- Carries a robot's arm and two motors, and turns with them about a vertical axis.
- Datum: middle of the underside.
- Below: reducer, pilot 270 mm, 8 mm deep, twelve M12 on 300 mm. Its flange is 330 mm, its gear wheel 192 mm.
- Arm reducer: axis 150 mm ahead, 269 up; seat 113 to the right; flange 221, pilot 182, sixteen M10 on 202.
- Its 192 mm wheel starts 141 mm to the right. The 56 mm pinion, 120 mm behind it, starts at 140. Their cover seats at 163.
- Upright motor: axis 120 mm from the centre, 112° left of the front; seat 110 up; pinion bearing 62 mm.
- A 68 mm cable tube passes through the middle.
- Two rubber stops for the arm screw in with M8.
- An M16 screw from below ends the turn: its head, 184 mm from the centre and 41° right of the front, meets a pin in the base, with about 44 kN in an overrun.
- Loads: 3,000 N m at the arm; 7.7 kN m of tilting.
- Coolant mist; 1,500 a year.

The frame joins two heavy reducers at right angles, with gear rooms inside, so it is one cored sand casting. Ductile iron gives stiffness and strong threads, and its weight does little harm this low.

A round table, 360 mm across, takes the lower reducer's flange. Tilting pulls the most loaded M12 with 4 × 7.7 / (12 × 0.3) = 8.6 kN. A hub of 244 mm surrounds the arm reducer and keeps a 10 mm wall round its flange room, but only 5.4 mm at the bottom, where the cut that clears the arm nicks the hub. Each of the sixteen M10 passes on 3,000 / 0.101 / 16 = 1.9 kN by friction.

The arm's gear room is machined all over, because a cast wall would vary too much for its gaps. Bores of 198 and 64 mm leave 3 mm round the wheel and 4 round the pinion, and the floor clears them by 3 and 2 mm. A hollow pedestal carries the upright motor. The cores leave 12 mm of iron behind each rubber stop.

CAD program (FreeCAD, mm):

```python
"""Frame. X points ahead, Y to the left and Z up; the middle of the underside lies at Z = 176, not at the origin."""

import math

import FreeCAD as App
import Part
from FreeCAD import Vector

SHOULDER_X, SHOULDER_Z = 150, 445
STOCK = 2.5  # on the machined faces of castings
LEAD_IN = 0.5
PITCH = {3: 0.5, 4: 0.7, 5: 0.8, 6: 1, 8: 1.25, 10: 1.5, 12: 1.75, 16: 2}  # ISO 261, coarse
CENTRE = [(0, 0)]


def polar(radius, angle, centre=(0, 0)):
    return centre[0] + radius * math.cos(math.radians(angle)), centre[1] + radius * math.sin(math.radians(angle))


def ring(pcd, count, start=0, centre=(0, 0)):
    return [polar(pcd / 2, start + 360 * k / count, centre) for k in range(count)]


def grid(first, second):
    return [(a, b) for a in first for b in second]


def oblong(a0, a1, b0, b1, r):
    """The corner circles of a rounded rectangle."""
    return [(a1 - r, b0 + r, r), (a1 - r, b1 - r, r), (a0 + r, b1 - r, r), (a0 + r, b0 + r, r)]


def grown(circles, by):
    return [(a, b, r + by) for a, b, r in circles]


def swung(places, angle, centre=(0, 0)):
    """Spots or circles turned about the origin, then moved to a centre."""
    c, s = polar(1, angle)
    return [(centre[0] + a * c - b * s, centre[1] + a * s + b * c, *rest) for a, b, *rest in places]


def point(side, spot, level):
    """A spot is (y, z) across X, (x, z) across Y and (x, y) across Z; the level lies along that axis. An angle is the side +X, turned about Z; a rotation is +Z, turned by it."""
    a, b = spot
    if isinstance(side, App.Rotation):
        return side.multVec(Vector(a, b, level))
    if not isinstance(side, str):
        return Vector(*swung([(level, a)], side)[0], b)
    return Vector(*{"X": (level, a, b), "Y": (a, level, b), "Z": (a, b, level)}[side[-1]])


def way(side):
    return point(side, (0, 0), -1 if isinstance(side, str) and side[0] == "-" else 1)


def rising(side):
    """The way in which a side's levels grow."""
    return point(side, (0, 0), 1)


def arcs(circles):
    """Start, middle and end of each arc of a taut band round circles (a, b, r), counter-clockwise; a negative radius is a hollow."""
    normals = []
    for (a, b, r), (c, d, s) in zip(circles, circles[1:] + circles[:1]):
        normals.append(math.degrees(math.atan2(d - b, c - a) - math.acos((r - s) / math.hypot(c - a, d - b))))
    found = []
    for (a, b, r), start, end in zip(circles, normals[-1:] + normals, normals):
        turn = (end - start) % 360 if r > 0 else -((start - end) % 360)
        found.append([polar(r, start + turn * part, (a, b)) for part in (0, 0.5, 1)])
    return found


def outline(corners):
    """A closed wire; each corner is a single point or the start, middle and end of an arc."""
    edges = []
    for corner, following in zip(corners, corners[1:] + corners[:1]):
        if (corner[0] - corner[-1]).Length > 1e-6:
            edges.append(Part.Arc(*corner).toShape())
        edges.append(Part.LineSegment(corner[-1], following[0]).toShape())
    return Part.Wire(edges)


def band(axis, circles, level):
    """The wire of that band, across an axis."""
    if len(circles) == 1:
        a, b, r = circles[0]
        return Part.Wire([Part.Circle(point(axis, (a, b), level), way(axis), r).toShape()])
    return outline([[point(axis, p, level) for p in arc] for arc in arcs(circles)])


def pad(axis, circles, start, end):
    return Part.Face(band(axis, circles, start)).extrude(rising(axis) * (end - start))


def blend(axis, sections):
    """A loft through sections (level, circles)."""
    return Part.makeLoft([band(axis, circles, level) for level, circles in sections], True, True)


def crown(circles, level, radius, toward):
    """Sections that round a loft's end off to a level."""
    return [(level - toward * radius * (1 - math.sin(t)), grown(circles, radius * (math.cos(t) - 1))) for t in map(math.radians, (0, 22.5, 45, 67.5, 90))]


def rounded(before, corner, after, radius):
    """Start, middle and end of the fillet at a corner."""
    u, v = (before - corner).normalize(), (after - corner).normalize()
    half = u.getAngle(v) / 2
    reach = radius / math.tan(half)
    middle = corner + (u + v).normalize() * (radius / math.sin(half) - radius)
    return [corner + u * reach, middle, corner + v * reach]


def spun(axis, profile, spot=(0, 0)):
    """A revolve of a closed profile of (radius, level) or (radius, level, fillet)."""
    points = [point(axis, (spot[0] + p[0], spot[1]), p[1]) for p in profile]
    corners = []
    for p, before, corner, after in zip(profile, points[-1:] + points, points, points[1:] + points[:1]):
        corners.append(rounded(before, corner, after, p[2]) if len(p) > 2 else [corner])
    return Part.Face(outline(corners)).revolve(point(axis, spot, 0), way(axis), 360)


def recess(side, spots, d, top, floor):
    """Round rooms or flat-bottomed counterbores."""
    return [pad(side, [(*spot, d / 2)], top, floor) for spot in spots]


def seat(side, spots, d, top, floor):
    """A fine bore (H7 on its size) with a lead-in."""
    r, lead = d / 2, math.copysign(LEAD_IN, floor - top)
    return [spun(side, [(0, top), (r + LEAD_IN, top), (r, top + lead), (r, floor), (0, floor)], spot) for spot in spots]


def tip(d, top, floor):
    """The level that a drill's point reaches below a floor."""
    return floor + math.copysign(d / 2 * math.tan(math.radians(20)), floor - top)


def drilled(side, spots, d, top, floor):
    return [spun(side, [(0, top), (d / 2, top), (d / 2, floor), (0, tip(d, top, floor))], spot) for spot in spots]


def reamed(side, spots, d, top, floor):
    return [spun(side, [(0, top), (d / 2, top), (d / 2, floor), (0, tip(d - 0.15, top, floor))], spot) for spot in spots]


def tapped(side, spots, d, top, floor, pitch=None):
    pitch = pitch or PITCH[d]
    core = round(d - pitch, 1)
    deep = floor + math.copysign(3 * pitch, floor - top)
    profile = [(0, top), (d / 2, top), (d / 2, floor), (core / 2, floor), (core / 2, deep), (0, tip(core, top, deep))]
    return [spun(side, profile, spot) for spot in spots]


def zero_mark(side, spot, top, floor, d=4):
    """One of two dimples that stand in line across a joint when its axis is at zero."""
    return drilled(side, [spot], d, top, floor)


def block(lo, hi):
    return Part.makeBox(*(b - a for a, b in zip(lo, hi)), Vector(*lo))


REDUCER_1_PILOT, REDUCER_1_SUNK, REDUCER_1_SPOTS = 270, 8, ring(300, 12, 7)
REDUCER_2_PILOT, REDUCER_2_SPOTS = 182, ring(202, 16)
MOTOR_SPOTS = ring(130, 4, 45)
MODULE, WHEEL_TEETH, PINION_2_TEETH = 2, 94, 26
MOTOR_OFFSET = MODULE * (WHEEL_TEETH + PINION_2_TEETH) / 2
FRAME_UNDER = 176
CLAMP_SPOTS = grid((-29, 29), (0,))
STOP_R = 184
STOP_ANGLE = 139
STOP_SCREW_AT = polar(STOP_R, STOP_ANGLE - 180)
SLEEVE_D = 68
SHOULDER = (SHOULDER_X, SHOULDER_Z)
TABLE_R = 180
TABLE_TOP = 232
GEAR_ROOM_TOP = 218
PEDESTAL_TOP = 286
MOTOR_1_AT, MOTOR_1_TURN = polar(MOTOR_OFFSET, 112), 170
MOTOR_2_AT = (SHOULDER_X - MOTOR_OFFSET, SHOULDER_Z)  # behind the hub
HUB_R = 122
HUB_FACE = -85
WEB_FACE = -126
FRAME_BACK = -163
REDUCER_2_SEAT = -113
PEDESTAL = [(46, -46, 12), (46, 46, 12), (-46, 46, 11), (-112, 18, 16), (-100, -8, 24), (-46, -46, 12)]  # about motor 1
PEDESTAL_SCREWS, PEDESTAL_DOWELS = [(-114, 18), (-104, -16)], [(-24, 48), (48, -24)]
SLEEVE_SPOTS = ring(78, 3, 30)
GEAR_COVER = [(*SHOULDER, 113), (-16, SHOULDER_Z + 54, 18), (-16, SHOULDER_Z - 54, 18)]
GEAR_COVER_SPOTS = [polar(106, angle, SHOULDER) for angle in (0, 55, 110, -55, -110)] + [(4, SHOULDER_Z + 67), (4, SHOULDER_Z - 67)]
GEAR_COVER_DOWELS = [(45, SHOULDER_Z + 72), (45, SHOULDER_Z - 72)]
FRAME_CLAMP_AT, FRAME_CLAMP_TURN, FRAME_CLAMP_Z = (109, 138), 50, 222
TRUNK_CLAMP_AT, TRUNK_CLAMP_TURN, TRUNK_CLAMP_Z, TRUNK_CLAMP_LEAN = (-112, 10), 62, 288, 20
TRUNK_SIDE = App.Rotation(Vector(0, 0, 1), TRUNK_CLAMP_TURN + 180) * App.Rotation(Vector(1, 0, 0), TRUNK_CLAMP_LEAN)
TRUNK_SEAT = App.Placement(Vector(*TRUNK_CLAMP_AT, TRUNK_CLAMP_Z), TRUNK_SIDE)
*TRUNK_SPOT, TRUNK_LEVEL = TRUNK_SIDE.inverted().multVec(TRUNK_SEAT.Base)
FRAME_TIE, FRAME_TIE_Y = (-68, 244), 173.5
LEDGE_Z, BUTTRESS_X = 350, 74
REAR_DAMPER, FRONT_DAMPER = (-40, -104), (-104, 313)
GAUGE_SEATS, GAUGE_R = {20: 219, 30: 210, 42: 198}, 166  # angle and height of the calibration tool's seats; screws guard their threads
FRAME_PLUG = [polar(84, 10)]
GEAR_FLOOR, WHEEL_ROOM, PINION_ROOM = -138, 198, 64  # the gear room of axis 2 is machined all over


def by_motor_1(places):
    return swung(places, MOTOR_1_TURN, MOTOR_1_AT)


def frame_cuts():
    return [
        # underside
        pad("-Z", [(0, 0, 214)], FRAME_UNDER - STOCK, FRAME_UNDER),  # reducer seat
        seat("-Z", CENTRE, REDUCER_1_PILOT, FRAME_UNDER, FRAME_UNDER + REDUCER_1_SUNK),  # reducer pilot
        recess("-Z", CENTRE, SLEEVE_D + 0.2, GEAR_ROOM_TOP, TABLE_TOP + 3),  # sleeve bore
        tapped("-Z", REDUCER_1_SPOTS, 12, FRAME_UNDER, FRAME_UNDER + 21),  # reducer bolts
        tapped("-Z", [STOP_SCREW_AT], 16, FRAME_UNDER, FRAME_UNDER + 29),  # stop screw
        # left side
        recess("+Y", [SHOULDER], 224, HUB_FACE, REDUCER_2_SEAT),  # flange room
        seat("+Y", [SHOULDER], REDUCER_2_PILOT, REDUCER_2_SEAT, GEAR_FLOOR - 3),  # reducer pilot
        tapped("+Y", swung(REDUCER_2_SPOTS, 0, SHOULDER), 10, REDUCER_2_SEAT, REDUCER_2_SEAT - 16),  # reducer bolts
        recess("+Y", [FRAME_TIE], 15, FRAME_TIE_Y + 4, FRAME_TIE_Y),  # tie seat
        tapped("+Y", [FRAME_TIE], 6, FRAME_TIE_Y, FRAME_TIE_Y - 10),  # tie mount
        # right side
        pad("-Y", grown(GEAR_COVER, 6), FRAME_BACK - STOCK, FRAME_BACK),  # gear cover seat
        tapped("-Y", GEAR_COVER_SPOTS, 6, FRAME_BACK, FRAME_BACK + 13),  # cover screws
        reamed("-Y", GEAR_COVER_DOWELS, 6, FRAME_BACK, FRAME_BACK + 9),  # dowels
        recess("-Y", [SHOULDER], WHEEL_ROOM, FRAME_BACK, GEAR_FLOOR),  # wheel room
        recess("-Y", [MOTOR_2_AT], PINION_ROOM, FRAME_BACK, GEAR_FLOOR),  # pinion room
        recess("-Y", [MOTOR_2_AT], 22, GEAR_FLOOR, GEAR_FLOOR + 2),  # room for the shaft's end
        # top
        pad("+Z", by_motor_1(grown(PEDESTAL, 5)), PEDESTAL_TOP + STOCK, PEDESTAL_TOP),  # motor pedestal
        seat("+Z", [MOTOR_1_AT], 62, PEDESTAL_TOP, 231),  # pinion bearing
        recess("+Z", [MOTOR_1_AT], 58, 231, GEAR_ROOM_TOP - 2),  # pinion way
        pad("+Z", [(0, 0, 45)], TABLE_TOP + STOCK, TABLE_TOP),  # sleeve seat
        tapped("+Z", by_motor_1(MOTOR_SPOTS + PEDESTAL_SCREWS), 8, PEDESTAL_TOP, PEDESTAL_TOP - 18),  # motor screws
        reamed("+Z", by_motor_1(PEDESTAL_DOWELS), 6, PEDESTAL_TOP, PEDESTAL_TOP - 9),  # dowels
        recess("+Z", FRAME_PLUG, 18, TABLE_TOP + 2, TABLE_TOP + 1),  # plug seat
    ]


def frame_holes():
    return [
        tapped("+Z", SLEEVE_SPOTS, 4, TABLE_TOP, TABLE_TOP - 9),  # sleeve screws
        tapped("+Z", [REAR_DAMPER], 8, LEDGE_Z, LEDGE_Z - 15),  # damper
        tapped("+Z", FRAME_PLUG, 10, TABLE_TOP + 1, GEAR_ROOM_TOP - 3, 1),  # oil plug
        tapped("+Z", swung(CLAMP_SPOTS, FRAME_CLAMP_TURN, FRAME_CLAMP_AT), 6, FRAME_CLAMP_Z, FRAME_CLAMP_Z - 14),  # clamp
        tapped(TRUNK_SIDE, swung(CLAMP_SPOTS, 0, TRUNK_SPOT), 6, TRUNK_LEVEL, TRUNK_LEVEL - 14),  # trunk clamp
        tapped("+X", [FRONT_DAMPER], 8, BUTTRESS_X, BUTTRESS_X - 15),  # damper
        zero_mark("+Y", (0, FRAME_UNDER + 8), TABLE_R + 1, TABLE_R - 3),
        zero_mark("+Y", polar(116, 0, SHOULDER), HUB_FACE, HUB_FACE - 3),
        drilled("+Y", [polar(116, 15, SHOULDER)], 4, HUB_FACE, HUB_FACE - 8),  # gauge pin
        *[tapped(angle, [(0, level)], 8, GAUGE_R, GAUGE_R - 15) for angle, level in GAUGE_SEATS.items()],  # calibration tool
    ]


def frame_casting():
    piece = spun("Z", [(0, FRAME_UNDER - STOCK), (TABLE_R, FRAME_UNDER - STOCK), (TABLE_R - 1, 204, 8), (133, 298), (123, 298), (120, TABLE_TOP + 2, 12), (0, TABLE_TOP + 2)])
    slope = [(-200, 294), (-85, 294), (70, TABLE_TOP + 4), (140, FRAME_CLAMP_Z - 2), (220, FRAME_CLAMP_Z - 2), (220, 320), (-200, 320), (-200, 294)]
    piece = piece.cut(Part.Face(Part.makePolygon([Vector(-200, y, z) for y, z in slope])).extrude(Vector(400, 0, 0)))
    piece = piece.cut(block((-TABLE_R, -200, 0), (TABLE_R, FRAME_BACK + 1, LEDGE_Z)))  # flat on the far side
    piece = piece.fuse(blend("Y", [
        (WEB_FACE, [(*SHOULDER, HUB_R - 3), (-24, 504, 22), (-120, 444, 22), (-128, 300, 22), (-100, 226, 22), (92, 226, 22), (184, 308, 22)]),
        (FRAME_BACK + 1, [(*SHOULDER, 114), (-22, 502, 21), (-112, 440, 20), (-112, 300, 20), (-62, 232, 20), (56, 232, 20), (160, 312, 20)])]))
    piece = piece.fuse(pad("Y", GEAR_COVER, FRAME_BACK - STOCK, FRAME_BACK + 5))
    piece = piece.fuse(spun("Y", [(0, WEB_FACE - 6), (HUB_R - 5, WEB_FACE - 6), (HUB_R, WEB_FACE + 8, 30), (HUB_R, HUB_FACE, 4), (0, HUB_FACE)], SHOULDER))
    buttress = [(BUTTRESS_X - 20, 226, 20), (BUTTRESS_X - 20, LEDGE_Z - 20, 20), (-85, LEDGE_Z - 30, 30), (-105, 226, 20)]
    piece = piece.fuse(blend("Y", [(WEB_FACE - 4, buttress), *crown(buttress, HUB_FACE - 1, 5, 1)]))
    clamp_pad = swung(oblong(-38, 38, -13, 13, 8), FRAME_CLAMP_TURN, FRAME_CLAMP_AT)
    piece = piece.cut(blend("Z", [(FRAME_CLAMP_Z, grown(clamp_pad, 4)), (FRAME_CLAMP_Z + 40, grown(clamp_pad, 8))]))
    piece = piece.fuse(blend("Z", [(FRAME_UNDER - STOCK, by_motor_1(grown(PEDESTAL, 2))), (PEDESTAL_TOP + STOCK, by_motor_1(PEDESTAL))]))
    clamp_foot = swung(oblong(-38, 4, -14, 14, 8), FRAME_CLAMP_TURN, FRAME_CLAMP_AT)
    piece = piece.fuse(blend("Z", [(FRAME_UNDER - STOCK, clamp_foot), (202, grown(clamp_pad, 0.5)), (FRAME_CLAMP_Z, clamp_pad)]))
    trunk_pad = swung(oblong(-38, 38, -13, 13, 8), TRUNK_CLAMP_TURN, TRUNK_CLAMP_AT)
    piece = piece.fuse(blend("Z", [(TABLE_TOP - 6, grown(trunk_pad, 1.5)), (TRUNK_CLAMP_Z + 6, trunk_pad)]))
    piece = piece.cut(block((-40, -16, 0), (40, 16, 12)).transformed(TRUNK_SEAT.toMatrix()))
    piece = piece.fuse(spun("Z", [(0, FRAME_UNDER - STOCK), (18, FRAME_UNDER - STOCK), (17, 220, 6), (0, 220)], STOP_SCREW_AT))
    piece = piece.cut(pad("Y", [(176, 178, 8), (230, 200, 8), (160, 320, 8), (107, 304, 8)], -125, 14))  # the front rib is cut back for the lower arm at 155 degrees
    for angle, level in GAUGE_SEATS.items():
        piece = piece.cut(block((GAUGE_R, -9, level - 9), (TABLE_R + 10, 9, level + 9)).rotated(Vector(0, 0, 0), Vector(0, 0, 1), angle))
    return piece


def frame_cores():
    shoulder_room = [
        spun("Y", [(0, -60), (109, -60), (109, REDUCER_2_SEAT + STOCK), (88, REDUCER_2_SEAT + STOCK), (88, -190), (0, -190)], SHOULDER),
        *recess("Y", [SHOULDER], WHEEL_ROOM - 2 * STOCK, -190, GEAR_FLOOR - STOCK),
        *recess("Y", [MOTOR_2_AT], PINION_ROOM - 2 * STOCK, -190, GEAR_FLOOR - STOCK),
        pad("Y", [(50, 256, 12), (50, 318, 12), (10, 326, 12), (-82, 322, 16), (-56, 256, 12)], -190, HUB_FACE - 15),  # leaves 12 mm of iron behind each damper
        pad("Y", [(-48, 360, 10), (-48, 484, 10), (-110, 440, 10), (-110, 360, 10)], -190, WEB_FACE - 11),
        pad("Y", [(100, 282, 8), (146, 314, 8), (100, 318, 8)], -190, WEB_FACE - 13),
    ]
    swing_room = [
        spun("Z", [(0, 140), (128, 140), (130, FRAME_UNDER - STOCK), (129, 204, 8), (106, GEAR_ROOM_TOP, 10), (30, GEAR_ROOM_TOP), (29, 262), (0, 262)]),
        spun("Z", [(0, 190), (32, 190, 4), (32, GEAR_ROOM_TOP - 1), (25, GEAR_ROOM_TOP - 1), (25, PEDESTAL_TOP), (24, 315), (0, 315)], MOTOR_1_AT),
    ]
    hollow = by_motor_1([(-56, -18, 12), (-56, 18, 12), (-90, 10, 12), (-88, -4, 12)])
    pedestal_room = [blend("Z", [(226, grown(hollow, -2)), (PEDESTAL_TOP + STOCK, hollow), (315, grown(hollow, -1))])]
    return shoulder_room + swing_room + pedestal_room


frame = frame_casting()
for tools in frame_cores() + frame_cuts() + frame_holes():
    frame = frame.cut(tools)

result = frame.removeSplitter()
Part.show(result)
```
